We need the vertical beam of a gantry robot's lifting axis. Heights are from its foot, the rest from its axis.

It slides 1,200 mm through a carriage 500 mm high. Its upper stop touches the carriage from below, 490 mm up; at the lowest position its top must be 45 mm above the carriage. Two rail seats, 50 wide and 90 apart, are welded to its back. A rack with its seat, 48.5 mm thick together, goes on the right from 480 mm up, and must stay inside 135 mm. The turning motor stands 92 mm in front.

Cables up to 11 mm thick enter in front at about 1,460 mm; some leave in front at 600 mm, the rest through the foot. Hoses enter on the right at 380 mm, beside a tank held by M6 screws at 50 and 320 mm, 10 mm in front of the axis.

At the bottom it carries 190 kg, centred 2,155 mm below the lower guide blocks, at 7.5 m/s² sideways. 12 a year.

The mast is a cantilever that must stay straight and also hide cables, so a closed tube suits it: S235, 150 × 150 × 6, sawn to length. Seats and end plates are welded on.

Its length is the sum of what it passes: 490 + 500 + 1,200 + 45 = 2,235 mm. The width takes both rail seats, 140 mm over their edges. The front stays 17 mm clear of the motor, and the rack ends 123.5 mm to the right.

The side load is 190 × 7.5 = 1.4 kN, which bends the tube below the guide blocks by 2.0 mm at the load's centre but stresses it only to 20 MPa. Stiffness decides, and the last move must settle before a part is set.

Cables pass 50 mm holes: two in front at 1,430 and 1,490 mm, with a web of wall left between them, one in front at 600 mm and one on the right at 380 mm. Two M6 threads hold the tank.

The part in build123d (millimetres):

```python
"""Mast."""

from math import radians, tan
from build123d import *

PLATE = 15
Y_BUFFER = (50, 60, 10)
CARRIAGE_Z = (3110, 3610)
MAST = (150, 150, 6)
Z_RANGE = [-1100, 100]
MAST_Z = (2520, CARRIAGE_Z[1] - Z_RANGE[0] + Y_BUFFER[1] - PLATE)
HOOD_Z = 3980
CABLE_HOLE, HOOD_HOLES_Z, MOTOR_HOLE_Z, TANK_HOLE_Z = 50, (HOOD_Z - 30, HOOD_Z + 30), 3120, 2900
TANK_AT = (140, -10, 2590)
TANK_SCREWS_Z = (2570, 2840)
WAYS = {"+X": (1, 0, 0), "-X": (-1, 0, 0), "+Y": (0, 1, 0), "-Y": (0, -1, 0), "+Z": (0, 0, 1), "-Z": (0, 0, -1)}
DOWNWARD = (Align.CENTER, Align.CENTER, Align.MAX)
CUT = Mode.SUBTRACT


def at(x=0, y=0, z=0, up="+Z", along=None):
    """A place whose z points up that way and whose x points along."""
    along = along or ("+Y" if up[1] == "X" else "+X")
    return Location(Plane((x, y, z), x_dir=WAYS.get(along, along), z_dir=WAYS.get(up, up)))


def drill(d, spots, depth, up="+Z"):
    """Holes that enter at spots, on a face that looks up that way."""
    with Locations(*[at(*spot, up) for spot in spots]):
        Cylinder(d / 2, depth, align=DOWNWARD, mode=CUT)


def tube(section, length, mitres=(0, 0)):
    """A hollow section along z with outer corners of two walls; mitres lean its ends toward +x."""
    w, h, wall = section
    extra = w if any(mitres) else 0
    with BuildSketch(Plane.XY.offset(-extra), mode=Mode.PRIVATE) as hollow:
        RectangleRounded(w, h, 2 * wall)
        RectangleRounded(w - 2 * wall, h - 2 * wall, wall, mode=CUT)
    extrude(hollow.sketch, amount=length + 2 * extra)
    if extra:
        for z, angle, keep in zip((0, length), mitres, (Keep.TOP, Keep.BOTTOM)):
            split(bisect_by=Plane((0, 0, z), z_dir=(-tan(radians(angle)), 0, 1)), keep=keep)


with BuildPart() as mast:
    tube(MAST, MAST_Z[1] - MAST_Z[0])
    drill(CABLE_HOLE, [(0, -MAST[1] / 2, z - MAST_Z[0]) for z in (*HOOD_HOLES_Z, MOTOR_HOLE_Z)], MAST[2], "-Y")
    drill(CABLE_HOLE, [(MAST[0] / 2, 0, TANK_HOLE_Z - MAST_Z[0])], MAST[2], "+X")
    drill(6, [(MAST[0] / 2, TANK_AT[1], z - MAST_Z[0]) for z in TANK_SCREWS_Z], MAST[2], "+X")

result = mast.part
```
